The rear cap of a plug-in air valve carries two solenoid pilots and a hand override for the piston beside it. In mm from the spool's axis at the joint: x across, y rearward, z up.

- Valve body: 24.5 wide, z -15 to 22; piston chamber 18 across; supply air at x/z 2.5/13; duct to the far piston at -4/13, both 4 across; M2.5 screws at 8.75/18.25 and -8.75/-10.5. A 1 mm gasket closes to 0.8.
- Pilots at x 0 against y 23: z -5 for this piston, 13 for the far one. Their noses are 7.8 across and 2.8 long, with O-rings. A 0.7 N spring shuts each. Two 2.2 mm tapping screws at x ±4.3, z 4 hold them, and reach 5 mm into this cap.
- Override button, upright at y 11: 6.1 across, seals at z 8 and 15.4, tip at -1.7, travel 2.3. Up, it lets pilot air to this piston; pressed, supply air. A spring lifts it, and a 1.5 x 10 spring pin across its bore at y 8.75, z 17.95 keeps it in.
- Pilot cover: walls 1.75, outside flush with this cap; slides on from behind, and snaps on by windows in its sides at y 17.4 to 21.4, z 0.6 to 7.4.
- Base under the valve: top at z -15; foam on it closes to 0.8 under this cap.
- 7 bar, 9 at proof; 5-50 °C, splashes.
- 70,000 a year.

This cap is mostly small ducts, and drilling them all 70,000 times a year would cost more than a mould with core pins. I mould it in PBT-GF30, which is stiff enough to hold the valve seats true. Only the feed to the pilots is drilled.

One polished pin forms each pilot's seal shoulder, seat and 0.6 mm orifice, so they share an axis. The seat's land is 0.9 mm across. Air lifts with 0.64 mm² x 0.7 MPa = 0.45 N, and the 0.7 N spring holds it. An upright riser feeds both orifices, and a pressed-in 2.5 mm ball shuts its mouth, which is reamed to 2.48 after moulding.

Supply air enters the button's bore at z 11.7, between the seals. The piston's duct leaves at 6.85. Pressing moves the lower seal from 8 to 5.7, across that duct, which narrows to 1 mm there so the seal cannot bulge in. The bore's floor at z -4 ends the travel.

The joint face is sunk 0.8 mm inside a rim, which sets the gasket's squeeze.

The model, in CadQuery:

```python
"""Rear casing."""

from math import radians, tan
import cadquery as cq

SQUEEZED = 0.8
DECK = 57
VALVE_Z = 72
VALVE_W = 24.5
VALVE_TOP = 22
CASING_SOLE = DECK + SQUEEZED - VALVE_Z
PASSAGE_Z = 13
SIGNAL_X = -4
CASING_SCREWS = [(8.75, 18.25), (-8.75, -10.5)]
REAR_L, REAR_BUTTON, REAR_SEAT, BOSS_L = 15, 11, 6, 8
DUCT_D, DUCT_TIP, DUCT_X, OUT_Z, FEED_D, FEED_Z = 1.9, 1, 1.6, 6.85, 1.6, 11.7
RISER = (0.4, 16.6)
RISER_D = 2.4
BALL_SEAT = (2.48, 4)
BUTTON_BORE = 6.4
BUTTON_FLOOR = -4
STOPPER_D, STOPPER_L, STOPPER_OFF, STOPPER_X, STOPPER_Z = 1.5, 10, 2.25, -4.6, 17.95            # above both seals, in the open air
COVER_WALL = 1.75
BARB = 0.5
PILOT_MID = 4
PILOT_OFF = 9
POCKET_D = 10.3
POCKET_L = 4.2
SEAL_ROOM = 1.9
SEAT_H = 1
ORIFICE = 0.6
ORIFICE_LAND = 0.9
PILOT_Z = (PILOT_MID - PILOT_OFF, PILOT_MID + PILOT_OFF)        # A below, B above
PILOT_SCREW_X = 4.3
TUBE_OD = 7.8
X, Y, Z = cq.Vector(1, 0, 0), cq.Vector(0, 1, 0), cq.Vector(0, 0, 1)


def centred(u, v, w, h):
    return [(u - w / 2, v - h / 2), (u + w / 2, v + h / 2)]


def inset(points, by):
    """A rectangle with its edges moved inward."""
    (a, b), (c, d) = points
    return [(a + by, b + by), (c - by, d - by)]


def prism(workplane, points, depth, angle=0, r=0):
    """An outline drawn out along the plane's normal, narrowing by the draft angle."""
    if len(points) == 2:
        (a, b), (c, d) = points
        points = [(a, b), (c, b), (c, d), (a, d)]
    outline = cq.Sketch().polygon([*points, points[0]])
    if r:
        outline = outline.vertices().fillet(r).reset()
    return workplane.placeSketch(outline).extrude(depth, taper=angle)


def across(y):
    """The XZ workplane at a distance from the joint face."""
    return cq.Workplane("XZ", origin=(0, y, 0))


def turned(profile, at, way):
    """A profile of (diameter, height) revolved about an axis."""
    radial = cq.Vector(way.z, way.x, way.y)
    plane = cq.Plane(at, radial, radial.cross(way))
    return cq.Workplane(plane).polyline([(d / 2, h) for d, h in profile]).close().revolve(360, (0, 0), (0, 1))


def pin(at, way, d, length, angle=0):
    """A round hole or boss, narrowing by the draft angle."""
    return turned([(0, 0), (d, 0), (d - 2 * length * tan(radians(angle)), length), (0, length)], at, way)


CASING = [(-VALVE_W / 2, CASING_SOLE), (VALVE_W / 2, VALVE_TOP)]
# each is listed as side, x of the floor, outline
REAR_POCKETS = [
    (1, 4.5, [(3, -11.8), (13.2, 14.2)]), (1, -5, [(3, -11.8), (13.2, -7.7)]), (-1, -7.2, [(3, -6.2), (13.2, 19.8)]),
    (-1, -4.6, [(3, -6.2), (13.2, 10.8)]), (-1, -4.6, [(3, 15.4), (13.2, 19.8)]), (-1, -0.5, [(3, -6.2), (6.6, 10.8)]), (-1, 5, [(3, 15.7), (6.6, 19.8)])]


def override_core(button):
    return pin((0, button, VALVE_TOP), -Z, BUTTON_BORE, VALVE_TOP - BUTTON_FLOOR, 0.5)


def casing(length, button, listed):
    """The block at the joint: its rim, the button's bore, ducts, side pockets and screw holes."""
    p = (
        prism(across(0), CASING, -length, 0.5, 0.6)
        .cut(prism(across(0), inset(CASING, 1), -SQUEEZED, r=0.6))
        .cut(override_core(button))
        .cut(pin((DUCT_X, 0, FEED_Z), Y, FEED_D, button, 0.55))
        .cut(pin((DUCT_X, 0, OUT_Z), Y, DUCT_D, button - 4.5, 0.55))
        .cut(pin((DUCT_X, 0, OUT_Z), Y, DUCT_TIP, button))            # small where the button's seal crosses it
    )
    for s, floor, outline in listed:
        side = s * VALVE_W / 2
        p = p.cut(prism(cq.Workplane("YZ", origin=(side, 0, 0)), outline, floor - side, 0.6, 0.8))
    p = p.cut(pin((STOPPER_X, button - STOPPER_OFF, STOPPER_Z), X, STOPPER_D, STOPPER_L))
    for x, z in CASING_SCREWS:
        p = p.cut(pin((x, 0, z), Y, 2.7, length, -0.55))
    return p


BOSS_Y = REAR_L + BOSS_L
BARB_AT = [(REAR_L + 2.5, PILOT_MID - 3), (REAR_L + 6, PILOT_MID + 3)]
BOSS, BOSS_POCKET = inset(CASING, COVER_WALL + 0.2), [(5.5, 2.1), (8.8, 2.1), (8.8, 8.5), (6.5, 8.5), (5.5, 5)]


def riser_core():
    """Takes the supply to both pilots; a ball is pressed into its mouth."""
    return pin((*RISER, BOSS[1][1]), -Z, RISER_D, BOSS[1][1] - PILOT_Z[0] + 1, 0.5)


def signal_core():
    """Pilot B's air, to the body."""
    return pin((SIGNAL_X - 1, 0, PASSAGE_Z), Y, DUCT_D, BOSS_Y - POCKET_L + 1, 0.55)


def rear_moulding():
    (_, low), (side, high) = BOSS
    cut = 7
    boss = [(side - cut, low), (side, low + cut), (side, high - cut), (side - cut, high)]
    boss += [(-x, z) for x, z in reversed(boss)]
    p = casing(REAR_L, REAR_BUTTON, REAR_POCKETS).union(prism(across(REAR_L), boss, -BOSS_L, 1, 1))
    for s in (-1, 1):
        (a, z0), (b, z1) = BARB_AT
        barb = [(s * (side - 1), a), (s * (side + 0.2 + BARB), a), (s * (side + 0.2 + BARB), a + 0.8), (s * (side - 0.2), b), (s * (side - 1), b)]
        p = p.union(prism(cq.Workplane("XY", origin=(0, 0, z0)), barb, z1 - z0))
        p = p.cut(pin((s * PILOT_SCREW_X, BOSS_Y, PILOT_MID), -Y, 1.9, 7))
        for t in (-1, 1):
            pocket = [(s * x, PILOT_MID + t * z) for x, z in BOSS_POCKET[::s * t]]
            p = p.cut(prism(across(BOSS_Y), pocket, BOSS_L, 1, 1))
    for z in PILOT_Z:                       # one polished pin forms the seal's shoulder, the seat and its orifice
        p = p.cut(turned([(POCKET_D, 0), (POCKET_D, SEAL_ROOM), (TUBE_OD + 0.5, SEAL_ROOM), (TUBE_OD + 0.4, POCKET_L), (3, POCKET_L), (ORIFICE_LAND, POCKET_L - SEAT_H),
                          (ORIFICE, POCKET_L - SEAT_H), (ORIFICE, BOSS_Y - RISER[1]), (0, BOSS_Y - RISER[1]), (0, 0)], (0, BOSS_Y, z), -Y))
    p = (
        p.cut(riser_core())
        .cut(signal_core())
        .cut(prism(across(BOSS_Y - SEAL_ROOM), [(-4.95, PILOT_Z[1] - 0.9), (-3, PILOT_Z[1] + 0.9)], POCKET_L - SEAL_ROOM, r=0.4))
        .cut(pin((3, BOSS_Y - SEAL_ROOM, BUTTON_FLOOR + 0.9), -Y, FEED_D, BOSS_Y - SEAL_ROOM - REAR_BUTTON, 0.55))    # pilot A to the foot of the override
        .cut(prism(across(BOSS_Y), centred(0, PILOT_MID, 3.6, 4.6), POCKET_L, 1, 0.8))
    )
    for x, z in CASING_SCREWS:
        p = p.cut(pin((x, REAR_L, z), -Y, 4.9, REAR_L - REAR_SEAT, 0.5))
    return p


FEED_DRILL = FEED_D - 0.2

result = (
    rear_moulding()
    .cut(pin((DUCT_X, 0, FEED_Z), Y, FEED_DRILL, RISER[1]))       # on from the override's supply to the riser
    .cut(pin((*RISER, BOSS[1][1]), -Z, *BALL_SEAT))
)
```
